The hub of a cargo drone has two flat plates, one above the other. This part holds their edges at the right distance.

- The plates' inner faces are 74 mm apart. Each plate is 4 mm thick and has a 5.5 mm hole on the part's axis.
- A 2.2 mm plastic cover lies under the lower plate and is held at the same point.
- Either plate must come off without disturbing the other.
- A cylinder of 20 mm diameter round the axis is free; a battery socket and an arm clamp stand just outside it.
- Load: if the arm clamps gave no help, a 3 g landing at 235 kg would put 865 N on each part, push or pull.
- The hub is closed against rain, but damp gets in.
- 400 are needed a year.

The part is a spacer that two screws pull on, so a round bar with two flats for a spanner does the job. It is sawn from drawn 6061, and each end is faced, which sets the 74 mm length. The flats are then milled.

Each end has its own blind M5 thread, 14 mm deep, so that one plate can be removed while the other stays fixed. The threads alone don't ensure this: a plain round bar can turn with the screw that is being undone and slacken the one at its other end. So the part has two flats at mid-length, 10 mm across and 16 mm long, where a spanner holds it while either screw is turned. The spanner comes in through the upper plate's service window, and the flats are lined up for it before the screws are tightened. Both batteries are unplugged first, because the spanner passes bare terminals that it could short. The battery socket ends 1 mm below mid-length, which leaves 9 mm of the flats clear above it. The drilled cores go 2.4 mm deeper and leave about 41 mm of solid bar between them.

The diameter is 12 mm. It leaves 3.5 mm of metal round the thread and stays 4 mm inside the free cylinder. At the threaded end the section is about 93 mm², so 865 N gives 9 MPa; the flats leave more, 104 mm². The screw's seat decides the diameter, not the load. Chamfers of 0.5 mm take the burr off both ends, so the faces lie flat on the plates.

The part in build123d (millimetres):

```python
"""Pillar."""

from build123d import *

PITCH = {3: 0.5, 4: 0.7, 5: 0.8, 6: 1.0, 8: 1.25}
CORE = {3: 2.5, 4: 3.3, 5: 4.2, 6: 5.0, 8: 6.8}
LEAD_IN = 0.5
DECK = 37  # inner faces of the two plates
PILLAR_D, PILLAR_THREAD = 12, 14
PILLAR_AF, PILLAR_FLAT = 10, 16  # spanner flats: across them, and their length
DOWN = (Align.CENTER, Align.CENTER, Align.MAX)


def facing(origin, normal):
    """The place of a feature on a face with that outward normal."""
    return Location(Plane(origin, z_dir=normal))


def hole(d, depth):
    Cylinder(d / 2, depth, align=DOWN, mode=Mode.SUBTRACT)


def tapped(m, depth):
    """A blind thread, drilled three pitches deeper."""
    hole(m, depth)
    hole(CORE[m], depth + 3 * PITCH[m])


with BuildPart() as pillar:
    Cylinder(PILLAR_D / 2, 2 * DECK)
    chamfer(pillar.edges().filter_by(GeomType.CIRCLE), LEAD_IN)
    with Locations((0, PILLAR_D, 0), (0, -PILLAR_D, 0)):  # a spanner holds the pillar here while a screw is turned
        Box(PILLAR_D, 2 * PILLAR_D - PILLAR_AF, PILLAR_FLAT, mode=Mode.SUBTRACT)
    with Locations(facing((0, 0, DECK), (0, 0, 1)), facing((0, 0, -DECK), (0, 0, -1))):
        tapped(5, PILLAR_THREAD)

result = pillar.part
```
